This is the pressure tube of a short oil cylinder that closes a claw, 40 a year. The datum is the flange face on which its open end seats. From there, the gland has an M44 × 1.5 thread to 12 mm, an O-ring groove from 18 to 21.6 mm and a 39.9 mm land ending at 24 mm. A piston for a 40 mm bore, 22 mm long, then travels 40 mm and stops on the end cap's 39.9 mm spigot, which reaches 6 mm into the tube. Work is at 45 bar, but the tube must stand 140 bar if a relief valve fails. Bolt heads around it leave a 66 mm circle free.

Adding up gland, stroke, piston and spigot gives the length: 24 + 40 + 22 + 6 = 92 mm. I start from seamless S355 tube, bored, threaded and honed to 40 mm so the piston's seal runs on a smooth wall.

The outside is 52 mm. At 140 bar the hoop stress at the bore is 14 × (26² + 20²) / (26² − 20²) = 55 MPa. The weakest ring is the thread relief, 44.4 mm across; the 17.6 kN end load gives 31 MPa there.

Behind the relief a cone narrows from 42 to 40 mm over 2.5 mm, so the O-ring and piston seal are not cut on entry. The far end is bevelled at 30°, 5.5 mm deep, leaving a 0.5 mm land. The cap's weld can then melt through the full wall, with no open root to start a crack.

The part in CadQuery (millimetres):

```python
"""Claw barrel."""

import math
import cadquery as cq

RELIEF_L = 3
BORE = 40
BARREL_OD = 52
HEAD_STROKE = 100
CLAW_STROKE = 40
SPIGOT_L, GLAND_THREAD, GLAND_THREAD_L, BARREL_RELIEF = 24, 44, 12, 44.4
CAP_WELD, CAP_GROOVE = 5.5, 60  # depth and angle of the weld's V groove; the root run melts through the land into the spigot
CAP_BEVEL = CAP_WELD * math.tan(math.radians(CAP_GROOVE / 2))
CAP_SPIGOT = 6  # backs the weld, and keeps the piston's seal 9 away from it
PISTON_L = 22
COLLAR_L = 8
STROKE = {"head": HEAD_STROKE, "claw": CLAW_STROKE}
COLLAR = {"head": COLLAR_L, "claw": 0}
BARREL_L = {k: SPIGOT_L + STROKE[k] + COLLAR[k] + PISTON_L + CAP_SPIGOT for k in STROKE}


def turned(*profile):
    """A body of revolution about z, from its half section as (radius, z) points."""
    return cq.Workplane("XZ").polyline(profile).close().revolve(360, (0, 0), (0, 1))


which = "claw"

r, bore, thread, length = BARREL_OD / 2, BORE / 2, GLAND_THREAD / 2, BARREL_L[which]
relief = GLAND_THREAD_L + RELIEF_L

result = turned((thread, 0), (r, 0), (r, length - CAP_BEVEL), (r - CAP_WELD, length), (bore, length), (bore, relief + 2.5), (bore + 1, relief),
              (BARREL_RELIEF / 2, relief), (BARREL_RELIEF / 2, GLAND_THREAD_L), (thread, GLAND_THREAD_L))
```
